The electronics of a robot joint need a cover that a technician can remove. It is also the most visible surface of the arm.
Datum: the joint's axis z, with 0° toward the side port.
- The housing's rim is Ø116 seen along z. It lies on a plane that crosses the axis at z = 37 and rises 21° toward 0°.
- A 3 mm foam gasket goes between rim and cover, and seals when squeezed to 2 mm.
- Four hexagonal standoffs, 5 mm across flats and with M3 threads, stand at radius 50. Their tops are at z = 59.8 at 45° and 315°, and at z = 49.8 at 135° and 225°.
- Below it, wires rise to z = 59 near the axis, to about z = 61 at radius 40, 29°, and to about z = 58 at radius 42, 90°. A Ø7 button rises to z = 54.3 at radius 29, 270°.
- On the arm's base joint the cover stands inside a hood, Ø122 inside and 0.25 mm off the axis toward 0°, with a lid at z = 73.
- Splash water, 0 to 50 °C, people within reach.
- 12,000 a year.

People can bump into it, so the cover is a rounded dome. Left plain, the edges of its lip and notches would be sharp, the lip's as acute as 69°. So the lip's upper edge has a radius of 1 mm, and its lower outer edge and the notches' edges 0.5 mm. PC-ABS takes knocks, and the volume pays for an injection mould. The wall is 2.2 mm on top and in the notches' floors, about 3 mm round the shoulder and 1.9 mm in the notches' sides.

The dome is higher toward the port, as are the standoffs. At each one a notch 7 mm wide sinks the screw head into the dome. The notch's floor rests right on the standoff, and its walls have 3° of draft. Floor and walls meet in a radius of 0.3 mm, which leaves the Ø6 sealing washer a flat seat.

At the two low standoffs a plain dome would be too tight. Its inside would lie at radius 52.6 there, but a standoff that stops with a corner outward reaches 52.9 and could hold the cap up. So the inside has a clearance of Ø6.4 round each of these two, up to the underside of the notch's floor. That leaves a gap of 0.3 mm at the corner, and a wall of 2.3 mm.

The screws must set the gasket's squeeze, not the technician's hand. So the cap's edge stays 0.4 mm clear of the housing, and a rebate 1.6 mm deep holds the foam: together the 2 mm asked for. Shoulder screws pass through Ø4.3 holes and seat on the standoffs, with a sealing washer under each head.

A lip 4 mm high and about Ø120 stiffens the edge and hides small mismatches with the housing.

CAD program (CadQuery, mm):

```python
"""Large cap."""

import math
import cadquery as cq

R = 58
REAR = 8
MOUTH = 37
CAP_CORNER, CAP_CROWN, CAP_FULLNESS = (57.3, 56.2, 68.5), (36, 58.8, 67.5), 2.2  # radius, height opposite the port, height at it
POSTS, POST_R = {45: 16, 135: 6, 225: 6, 315: 16}, 50  # cap screws: angle and top standoff
SLANT = 21  # of the rear opening
FLANGE_T = 5  # output flange, front plate and rear plate
LOW_POST, MID_POST = 20, 8
BOARD_Z, BOARD_T = FLANGE_T + LOW_POST, 1.6
GUARD_Z, GUARD_T = BOARD_Z + BOARD_T + MID_POST, 1.21
CAP_WALL, CAP_PROUD, CAP_LIP, CAP_LIP_H, CAP_NOTCH, CAP_GAP = 2.2, 0.7, 1.4, 4, 7, 0.4
GASKET_SQUEEZED = 2
GASKET_PLAY = 0.3
CAP_HOLE = 4.3
LIP_ROUND, EDGE_ROUND, FLOOR_ROUND = 1, 0.5, 0.3  # the lip's upper edge, its lower edge and the notches' mouths, the notches' floors
POST_ROOM = 6.4  # a standoff measures 5.8 across its corners
DOME_STEPS = 20  # between the ovals that a dome is lofted through


def cos(degrees):
    return math.cos(math.radians(degrees))


def sin(degrees):
    return math.sin(math.radians(degrees))


def tan(degrees):
    return math.tan(math.radians(degrees))


def polar(r, degrees, *z):
    return (r * cos(degrees), r * sin(degrees), *z)


guard_top = REAR + GUARD_Z + GUARD_T
cap_seats = {turn: guard_top + post + CAP_WALL for turn, post in POSTS.items()}
cap_base = MOUTH + CAP_GAP / cos(SLANT)


def oval(r, far, near):
    """A wire in two halves, round seen along z, that rises from far at -x to near at +x."""
    slope = math.degrees(math.atan2(near - far, 2 * r))
    halves = [
        cq.Edge.makeEllipse(
            r / cos(slope),
            r,
            pnt=cq.Vector(0, 0, (far + near) / 2),
            dir=cq.Vector(-sin(slope), 0, cos(slope)),
            xdir=cq.Vector(cos(slope), 0, sin(slope)),
            angle1=start,
            angle2=start + 180,
        )
        for start in (0, 180)
    ]
    return cq.Wire.assembleEdges(halves)


def rim_oval(r, lift):
    return r, cap_base + lift - r * tan(SLANT), cap_base + lift + r * tan(SLANT)


def band(low, high):
    """A solid with straight sides from one oval to the other."""
    return cq.Workplane(obj=cq.Solid.makeLoft([oval(*low), oval(*high)], True))


def dome(rows, fullness):
    """A solid from the first oval to the last, drawn toward the one between."""
    ovals = []
    for step in range(DOME_STEPS + 1):
        t = step / DOME_STEPS
        weights = ((1 - t) ** 2, 2 * fullness * t * (1 - t), t ** 2)
        ovals.append(oval(*[
            sum(w * value for w, value in zip(weights, values)) / sum(weights)
            for values in zip(*rows)
        ]))
    loft = cq.Solid.makeLoft(ovals)
    # Each half gets a surface of its own, so that it stays a face of its own
    shell = cq.Shell.makeShell([face.copy() for face in loft.Faces()])
    return cq.Workplane(obj=cq.Solid.makeSolid(shell))


def cut_notches(body, more):
    """Cut the screws' notches, larger by the wall for the hollow."""
    width = CAP_NOTCH + 1.6 * more
    for turn, seat in cap_seats.items():
        notch = (
            cq.Workplane("XY", origin=(0, 0, seat - more))
            .center(POST_R + 10, 0)
            .slot2D(20 + width, width)
            .extrude(20, taper=-3)
            .faces("<Z").edges().fillet(FLOOR_ROUND)
            .rotate((0, 0, 0), (0, 0, 1), turn)
        )
        body = body.cut(notch)
    return body


def cap_lip():
    r = R + CAP_PROUD + CAP_LIP
    return (
        band(rim_oval(r, 0), rim_oval(r - 0.06, CAP_LIP_H))
        .faces("<Z").edges().fillet(EDGE_ROUND)
        .faces(">Z").edges().fillet(LIP_ROUND)
    )


def cap_skin():
    skin = dome([rim_oval(R + CAP_PROUD, 2), CAP_CORNER, CAP_CROWN], CAP_FULLNESS)
    skin = cut_notches(skin, 0)
    # Each notch's mouth is a hole in one half of the dome
    mouths = [edge for face in skin.faces().vals() for mouth in face.innerWires() for edge in mouth.Edges()]
    return skin.newObject(mouths).fillet(EDGE_ROUND).union(cap_lip())


def cap_room():
    """The hollow, and in the lip a rebate for the gasket."""
    rows = [[size - CAP_WALL for size in row] for row in (CAP_CORNER, CAP_CROWN)]
    room = dome([rim_oval(R - CAP_WALL, 1), *rows], CAP_FULLNESS)
    room = cut_notches(room, CAP_WALL)
    # for the standoffs' corners; cuts the wall at the low ones only
    corners = (
        cq.Workplane("XY")
        .pushPoints([polar(POST_R, turn, seat - CAP_WALL - 3) for turn, seat in cap_seats.items()])
        .cylinder(3, POST_ROOM / 2, centered=(True, True, False))
    )
    rebate = band(
        rim_oval(R + GASKET_PLAY + 0.2, -1),
        rim_oval(R + GASKET_PLAY, (GASKET_SQUEEZED - CAP_GAP) / cos(SLANT)),
    )
    return room.union(corners).union(rebate)


holes = (
    cq.Workplane("XY")
    .pushPoints([polar(POST_R, turn, seat - CAP_WALL) for turn, seat in cap_seats.items()])
    .cylinder(CAP_WALL, CAP_HOLE / 2, centered=(True, True, False))
)

result = cap_skin().cut(cap_room()).cut(holes)
```
